We need the beam that carries the ground rollers in the middle of each track of an 84 kg tracked robot. It hangs under a flat cross beam that is 50 mm long in the driving direction; take the middle of that contact face as datum. Two M8 screws come down through it, 14 mm ahead of and behind the datum, and reach 13 mm into your part.

Two 12 mm roller axles run across, 100 mm ahead and 100 mm behind, 19 mm below the face. Each turns in two 6001 bearings (12 x 28 x 8). The rollers' hubs press on the bearings' inner rings 12 mm either side of the middle, and their treads begin at 16.5 mm. The track's guide horns pass underneath, 40.6 mm below the face.

Allow 1,000 N upward on either axle. Half the weight of the robot and its 7 kg payload on one ridge, doubled for shock, is about 890 N. Mud and water are normal. 100 a year.

The beam is a flat bar 24 mm thick, because the roller hubs stand 24 mm apart. At 100 a year I mill it from 6061-T6 and anodise it.

Each end is rounded about its axle, with 4.5 mm of metal round the bearings. Its underside is 37.5 mm below the mounting face, which clears the guide horns by 3.1 mm. The bearing seats are 8 mm deep from each side, and the 8 mm land between them locates both outer rings.

Between the ends the underside rises, leaving 23 mm of height. The M8 holes go 17 mm deep, so 6 mm stays closed below them. Two slots 13 mm wide save weight. Beside them the upper chord is 4.5 mm thick at its thinnest. There 1,000 N gives about 40 N/mm² from bending of the whole beam and about 90 from the chord's own bending, well below the alloy's yield of about 275.

The part in FreeCAD (millimetres):

```python
"""Bogie. The origin lies midway between the two axles, 19 mm below the datum on the mounting face; x runs along the driving direction, y up and z across."""

import math
import FreeCAD as App
import Part
from FreeCAD import Vector

ROLLER_SPAN = 200
ROLLER_Z = 50
ROLLER_SEAT = 27.98
BELLY = 85
PITCH = {3: 0.5, 4: 0.7, 5: 0.8, 6: 1, 8: 1.25, 12: 1, 17: 1, 72: 1}
SIDES = (1, -1)


def both_x(points):
    """A half outline and its mirror image across x = 0."""
    return [*points, *[(-p[0], *p[1:]) for p in reversed(points) if p[0]]]


def outline(points, z):
    """A polygon at height z; the third number rounds that corner."""
    stops = []
    for before, p, after in zip([points[-1], *points], points, [*points[1:], points[0]]):
        at = Vector(p[0], p[1], z)
        back = (Vector(before[0], before[1], z) - at).normalize()
        on = (Vector(after[0], after[1], z) - at).normalize()
        half = back.getAngle(on) / 2
        leg = p[2] / math.tan(half)
        crown = at + (back + on).normalize() * (p[2] / math.sin(half) - p[2])
        stops.append((at + back * leg, crown, at + on * leg))
    edges = []
    for a, b in zip(stops, [*stops[1:], stops[0]]):
        edges.append(Part.Arc(*a).toShape())
        edges.append(Part.LineSegment(a[2], b[0]).toShape())
    return Part.Face(Part.Wire(edges))


def slot(a, b, width, z):
    """A slot at height z with its end arcs centred on a and b."""
    a, b = Vector(a[0], a[1], z), Vector(b[0], b[1], z)
    along = (b - a).normalize() * (width / 2)
    across = Vector(-along.y, along.x, 0)
    return Part.Face(Part.Wire([
        Part.LineSegment(a - across, b - across).toShape(),
        Part.Arc(b - across, b + along, b + across).toShape(),
        Part.LineSegment(b + across, a + across).toShape(),
        Part.Arc(a + across, a - along, a - across).toShape(),
    ]))


def tap(size, length, grip, seats):
    """Blind tapped holes, down along y from the seats under the screw heads."""
    pitch = PITCH[size]
    holes = []
    for seat in seats:
        for d, depth in (
            (size, length + 1.5 * pitch),
            (round(size - pitch + 0.01, 1), length + 3.2 * pitch),
        ):
            holes.append(Part.makeCylinder(d / 2, depth - grip, seat - Vector(0, depth, 0), Vector(0, 1, 0)))
    return holes


ends, top = [s * ROLLER_SPAN / 2 for s in SIDES], BELLY - 16 - ROLLER_Z
profile = outline(both_x([(118.5, top, 18), (118.5, -18.5, 18), (80, -18.5, 20), (50, -4, 20)]), -12)
part = profile.extrude(Vector(0, 0, 24))

cuts = []
for x in ends:
    cuts.append(Part.makeCylinder(24 / 2, 24, Vector(x, 0, -12)))
    for z in (-12, 4):
        cuts.append(Part.makeCylinder(ROLLER_SEAT / 2, 8, Vector(x, 0, z)))
for s in SIDES:
    cuts.append(slot((s * 36, 8), (s * 66, 6), 13, -12).extrude(Vector(0, 0, 24)))
cuts += tap(8, 20, 7, [Vector(s * 28 / 2, BELLY - 9 - ROLLER_Z, 0) for s in SIDES])

for c in cuts:
    part = part.cut(c)

result = part.removeSplitter()
Part.show(result)
```
